Design the plate that ties a syringe drive to its water bath; 20 a year. Datum: centre of its foot, back face; x right as seen from behind, z up, mm.

- Base: M5 from below at x ±58 and ±82, 5 in front of the back face.
- Motor: 83 diameter, axis 19 behind, top at z 93.
- Behind: thrust block, M3 at ±6.7, z 180, 3 mm dowels at ±17, z 175; ribs, M3 at ±72.5, z 19 and 325.5.
- Slider, 49 wide, passes through from z 207 to 321.
- In front: bath, M3 at ±60.2, z 380 and 416. M5 at ±6.7, z 416 join it to the slide.
- 10 mm passages: ±48, z 381.5; -47, z 411.
- Switches, on the back: M2 at x 34, z 212.5 and 318.5, each ±3.25. Cable clips, also on the back: M3 at (65, 225), (55.5, 123).
- Tubes hang left of -70 above z 415.

Thrust: 2,400 N at stall, along a line 28 in front. Splashes occur.

The plate closes the force loop between thrust block and bath, and everything else has to pass through it or hang on it. I mill it from 10 mm aluminium plate, which leaves 2.5 mm each side of the M5 threads in its foot.

An arch 98 wide and 97.5 high clears the motor by 7.5 mm a side, so the drive axis can stay close behind the plate. A window 53 wide gives the slider 2 mm a side. Inside corners have a 4.5 mm radius for the cutter.

The weakest section under thrust is at the window's top, where about 113 mm of width remains. At stall it bends at 2,400 x 23 / 1,877 = 29 MPa, far below the alloy's yield.

The dowel holes beside the thrust block's screws take the thrust, so those screws only clamp. The bath's M3 heads are sunk 3 mm into the back. The sides taper from 180 to 158 mm, and the top left corner is notched for the tubes.

CAD program (build123d, mm):

```python
"""Upright. Its origin is the centre of its foot at the back face, and y runs forward.

The heights among the sizes are measured from 15 mm below the foot; DECK is taken off them as the outlines and holes are laid out.
"""

import math
from collections import namedtuple
from build123d import *

UP = (0, 0, 1)
FORE = (0, 1, 0)
AFT = (0, -1, 0)
RIGHT = (1, 0, 0)
ON = (Align.CENTER, Align.CENTER, Align.MIN)
PITCH = {2: 0.4, 2.5: 0.45, 3: 0.5, 4: 0.7, 5: 0.8}
CLEAR = {2.5: 2.9, 3: 3.4, 4: 4.5, 5: 5.5}
CAP_HEAD = {2: 3.8, 2.5: 4.5, 3: 5.5, 4: 7, 5: 8.5}
MOUTH = 0.3  # the chamfer on a hole that a dowel enters or a hand meets
DOWEL_D = 3
DOWEL_DEPTH = 4.5
DOWEL_SLOT_L = 4
SEAL_LEAD = 0.9
SEAL_LEAD_ANGLE = 20
SEAL_LEAD_RISE = SEAL_LEAD * math.tan(math.radians(SEAL_LEAD_ANGLE))
Bore = namedtuple("Bore", "kind points way d depth through pitch", defaults=(False, 0))


def drilled(points, way, d, depth, through=False):
    return [Bore("drill", points, way, d, depth, through)]


def flat_bottomed(points, way, d, depth):
    return [Bore("flat", points, way, d, depth)]


def reamed(points, way, d, depth, through=False):
    return drilled(points, way, d - 0.2, depth + (not through), through) + [Bore("ream", points, way, d, depth, through)]


def chamfered(points, way, d):
    return [Bore("sink", points, way, d + 2 * MOUTH, MOUTH)]


def dowelled(points, way):
    return reamed(points, way, DOWEL_D, DOWEL_DEPTH) + chamfered(points, way, DOWEL_D)


def tapped(points, way, m, depth, through=False, pitch=None):
    pitch = pitch or PITCH[m]
    return drilled(points, way, m - pitch, depth + 3 * pitch * (not through), through) + [Bore("tap", points, way, m, depth, through, pitch)]


def cleared(points, way, m, thickness):
    return drilled(points, way, CLEAR[m], thickness, True)


def counterbored(points, way, m, thickness, depth):
    return cleared(points, way, m, thickness) + flat_bottomed(points, way, CAP_HEAD[m] + 0.5, depth)


def ahead(point, way, length):
    return tuple(p + length * w for p, w in zip(point, way))


def moved(points, way, length):
    return [ahead(p, way, length) for p in points]


def both(*points):
    """Each point on the right and on the left."""
    return [(side * x, y, z) for x, y, z in points for side in (1, -1)]


def about(origin, bores):
    """Holes that are laid out on the product, measured from a piece's origin."""
    return [b._replace(points=moved(b.points, origin, -1)) for b in bores]


def oblong(u0, u1, v0, v1, r=0):
    """An outline is a list of corners: two coordinates and a radius."""
    return [(u0, v0, r), (u1, v0, r), (u1, v1, r), (u0, v1, r)]


def above(z, corners):
    return [(x, h - z, r) for x, h, r in corners]


FOOT_H = 10
WIDTH = 180
BASE_T = 5
DECK = FOOT_H + BASE_T
UPRIGHT_T, UPRIGHT_TOP, UPRIGHT_TOP_W, UPRIGHT_KNEE = 10, 440, 158, 295
NOTCH_X, NOTCH_Z = -65, 425.5  # room for the tubes
ARCH_W, ARCH_TOP = 98, 112.5
SLOT_W, SLOT_FOOT = 53, 201.5
SLOT_TOP = 390
RIB_X = 72.5
HEAD_W = 127
EDGE = 3.3  # from the bath's edges to its screws
SIDE_X = HEAD_W / 2 - EDGE
FRAME_SIDE_Z = (395, 431, 462.5)
SWITCH_X = 34
SWITCH_Z = (227.5, 333.5)
SWITCH_PITCH = 6.5
CLIP_REACH = 7.5
CLIPS = ((57.5, 240, 1), (63, 138, -1))
DECK_AT = (0, 0, DECK)
UPRIGHT_SCREWS = both((58, UPRIGHT_T / 2, DECK), (82, UPRIGHT_T / 2, DECK))
RIB_SCREW_Z = (34, 340.5)
RIB_SCREWS = both(*[(RIB_X, 0, z) for z in RIB_SCREW_Z])
THRUST_SCREWS, TOP_SCREWS, THRUST_DOWELS = both((6.7, 0, 195)), both((6.7, 0, 431)), both((17, 0, 190))
SWITCH_SCREWS = [(SWITCH_X, 0, z + side * SWITCH_PITCH / 2) for z in SWITCH_Z for side in (-1, 1)]
CLIP_SCREWS = [(x + side * CLIP_REACH, 0, z) for x, z, side in CLIPS]
BATH_SCREWS = both(*[(SIDE_X, UPRIGHT_T, z) for z in FRAME_SIDE_Z[:2]])
BARBS, PROBE_AT = both((48, UPRIGHT_T, 396.5)), (-47, UPRIGHT_T, 426)
NOTCH_EDGE = (UPRIGHT_TOP_W + (WIDTH - UPRIGHT_TOP_W) * (UPRIGHT_TOP - NOTCH_Z) / (UPRIGHT_TOP - UPRIGHT_KNEE)) / 2
UPRIGHT_OUTLINE = above(DECK, [
    (-WIDTH / 2, DECK, 0), (-ARCH_W / 2, DECK, 0), (-ARCH_W / 2, ARCH_TOP, 4.5), (ARCH_W / 2, ARCH_TOP, 4.5), (ARCH_W / 2, DECK, 0), (WIDTH / 2, DECK, 0),
    (WIDTH / 2, UPRIGHT_KNEE, 200), (UPRIGHT_TOP_W / 2, UPRIGHT_TOP, 1), (NOTCH_X, UPRIGHT_TOP, 1), (NOTCH_X, NOTCH_Z, 4.5), (-NOTCH_EDGE, NOTCH_Z, 1), (-WIDTH / 2, UPRIGHT_KNEE, 200)])
UPRIGHT_SLOT = above(DECK, oblong(-SLOT_W / 2, SLOT_W / 2, SLOT_FOOT, SLOT_TOP, 4.5))
UPRIGHT_HOLES = about(DECK_AT, counterbored(moved(BATH_SCREWS, AFT, UPRIGHT_T), FORE, 3, UPRIGHT_T, 3)
                      + cleared(RIB_SCREWS + THRUST_SCREWS, FORE, 3, UPRIGHT_T) + cleared(TOP_SCREWS, FORE, 5, UPRIGHT_T)
                      + drilled(moved(BARBS + [PROBE_AT], AFT, UPRIGHT_T), FORE, 10, UPRIGHT_T, True)
                      + dowelled(THRUST_DOWELS, FORE) + tapped(SWITCH_SCREWS, FORE, 2, 5) + tapped(CLIP_SCREWS, FORE, 3, 5.5)
                      + tapped(UPRIGHT_SCREWS, UP, 5, 12.5))


def arcs_and_lines(corners):
    """An outline as (start, end) lines and (start, middle, end) arcs."""
    points, bends = [Vector(u, v) for u, v, _ in corners], []
    for k, (p, corner) in enumerate(zip(points, corners)):
        a, b = (points[k - 1] - p).normalized(), (points[(k + 1) % len(points)] - p).normalized()
        r, half = corner[2], math.radians(a.get_angle(b)) / 2
        bends.append((p + a * (r / math.tan(half)), p + (a + b).normalized() * (r / math.sin(half) - r), p + b * (r / math.tan(half))))
    runs = [run for k, bend in enumerate(bends) for run in ((bends[k - 1][2], bend[0]), bend)]
    return [run for run in runs if (run[0] - run[-1]).length > 1e-6]


def pad(corners, plane, amount, mode=Mode.ADD, taper=0):
    with BuildSketch(plane) as sketch:
        with BuildLine():
            for run in arcs_and_lines(corners):
                Line(*run) if len(run) == 2 else ThreePointArc(*run)
        make_face()
    extrude(sketch.sketch, amount=amount, dir=plane.z_dir, taper=taper, mode=mode)


def pad_y(corners, y0, y1, mode=Mode.ADD):
    pad(corners, Plane.XZ.offset(-y1), y1 - y0, mode)


def dowel_slot(b):
    with BuildSketch(Plane(b.points[0], x_dir=RIGHT, z_dir=b.way)) as slot:
        SlotOverall(DOWEL_SLOT_L, b.d)
    with BuildSketch(Plane(b.points[0], x_dir=RIGHT, z_dir=b.way)) as mouth:
        SlotOverall(DOWEL_SLOT_L + 2 * MOUTH, b.d + 2 * MOUTH)
    extrude(slot.sketch, amount=b.depth, mode=Mode.SUBTRACT)
    extrude(mouth.sketch, amount=2 * MOUTH, taper=45, mode=Mode.SUBTRACT)


def holes(bores):
    for b in bores:
        if b.kind == "slot":
            dowel_slot(b)
            continue
        with Locations(*[Plane(p, z_dir=b.way).location for p in b.points]):
            if b.kind == "lead":
                Cone(b.d / 2 + SEAL_LEAD_RISE, b.d / 2, b.depth, align=ON, mode=Mode.SUBTRACT)
                continue
            if b.kind == "sink":
                Cone(b.d / 2, 0, b.d / 2, align=ON, mode=Mode.SUBTRACT) if b.depth >= b.d / 2 else Cone(b.d / 2, b.d / 2 - b.depth - 0.1, b.depth + 0.1, align=ON, mode=Mode.SUBTRACT)
                continue
            Cylinder(b.d / 2, b.depth, align=ON, mode=Mode.SUBTRACT)
            if b.kind == "drill" and not b.through:
                with Locations((0, 0, b.depth)):
                    Cone(b.d / 2, 0, 0.3 * b.d, align=ON, mode=Mode.SUBTRACT)  # the drill's point


with BuildPart() as upright:
    pad_y(UPRIGHT_OUTLINE, 0, UPRIGHT_T)
    pad_y(UPRIGHT_SLOT, 0, UPRIGHT_T, Mode.SUBTRACT)
    holes(UPRIGHT_HOLES)

result = upright.part
```
